- Carries a third of a battery cell's current from the anode foil to the floor of its steel can: 11.7 A continuous, 30 A for 10 s.
- Datum: the cell's axis and the can's inside floor, height 0.
- The foil is aluminium. A bare place 4 wide runs from height 2.0 to 46, at radius 7.0.
- The roll's underside is at 1.0. An insulating disc fills 0.3 to 1.0. It has a slot from radius 6.8 to 9.8 for this tab and a central bore of 7.6.
- Two other tab ends cross on the axis between this one and the floor, 0.6 high together. On this tab's side they reach 2.45 from the axis.
- All three ends are joined to the floor by one resistance weld, made through a 4 mm hole down the axis.
- Wet with electrolyte; the separator beside the tab shuts at 130 °C.
- 5 million a year.

The weld to steel decides the metal. Nickel alloy 200 resistance-welds to it, and aluminium cladding on the foil's side suits the ultrasonic weld there. The tab is cut from strip and folded when the roll is ready.

At 4 x 0.3 it carries 30 / 1.2 = 25 A/mm² in the pulse. The upright leg reaches 46 up and uses the whole bare place. At the bottom it turns inward with a 0.3 inside radius and lies flat on the floor under the insulator.

The foot must then climb onto the two other ends. It rises 0.6 between radii 3.0 and 2.5, just outside their corners and still within the insulator's bore. The toe runs 1.5 past the axis, so the weld lands on full metal. Its top is at 0.9, which leaves 0.1 below the roll.

CAD program (build123d, mm):

```python
"""Inner negative tab.

The origin is on the upright leg's inner face, 7.0 from the cell's axis and 1.0 above the can's inside floor.
Y points away from the axis and Z up.
"""

from build123d import *

SLEEVE_T = 0.1
FLOOR_T = 1
CORE_D = 4
SEPARATOR_T, FOIL_T = 0.025, 0.02
CATHODE_COAT, ANODE_COAT = 0.037, 0.053  # on each face; the hard carbon holds 1.15 times the cathode's charge
PLIES = 7
TAB_W = 4
TAB_BEND = 0.3
TAB_LAP = 45
NEGATIVE_T = 0.3  # for the pulse current
NEGATIVE_TURNS = (2, 4, 6)
TOE_Y, JOGGLE_Y, JOGGLE_L = -1.5, 2.5, 0.5  # of the negative tabs, which cross on the axis
BOTTOM_T = 0.7
Z_FLOOR = SLEEVE_T + FLOOR_T
Z_ROLL = Z_FLOOR + NEGATIVE_T + BOTTOM_T
SEPARATOR_TURN = PLIES * SEPARATOR_T
CATHODE_TURN = PLIES * (FOIL_T + 2 * CATHODE_COAT)
ANODE_TURN = PLIES * (FOIL_T + 2 * ANODE_COAT)
PITCH = CATHODE_TURN + ANODE_TURN + 2 * SEPARATOR_TURN
CATHODE_R = CORE_D / 2 + SEPARATOR_TURN
ANODE_R = CATHODE_R + CATHODE_TURN + SEPARATOR_TURN
NEGATIVE_Y = [ANODE_R + turn * PITCH + ANODE_TURN / 4 for turn in NEGATIVE_TURNS]


def strip(t, *corners):
    """The section of a sheet of thickness t that lies to the left of the line through the corners."""
    ways = [(Vector(b[:2]) - Vector(a[:2])).normalized() for a, b in zip(corners, corners[1:])]
    back = []
    for corner, a, b in zip(corners, ways[:1] + ways, ways + ways[-1:]):
        p = Vector(corner[:2]) + (a + b).rotate(Axis.Z, 90) * t / (1 + a.dot(b))
        back.append((p.X, p.Y, *(r - t if a.cross(b).Z > 0 else r + t for r in corner[2:])))
    return section(*corners, *reversed(back))


def section(*corners):
    """A face with corners (x, y) or, rounded, (x, y, radius)."""
    face = Face(Wire.make_polygon([c[:2] for c in corners]))
    for x, y, radius in (c for c in corners if len(c) == 3):
        face = face.fillet_2d(radius, [face.vertices().sort_by_distance((x, y))[0]])
    return face


k = 0

y, floor, rise = NEGATIVE_Y[k], Z_FLOOR - Z_ROLL, (len(NEGATIVE_Y) - 1 - k) * NEGATIVE_T
joggle = [(JOGGLE_Y - y, floor + rise, TAB_BEND), (JOGGLE_Y + JOGGLE_L - y, floor, TAB_BEND + NEGATIVE_T)] if rise else []
with BuildPart() as tab:
    with BuildSketch(Plane.YZ):
        add(strip(NEGATIVE_T, (TOE_Y - y, floor + rise), *joggle, (NEGATIVE_T, floor, TAB_BEND + NEGATIVE_T), (NEGATIVE_T, TAB_LAP)))
    extrude(amount=TAB_W / 2, both=True)

result = tab.part
```
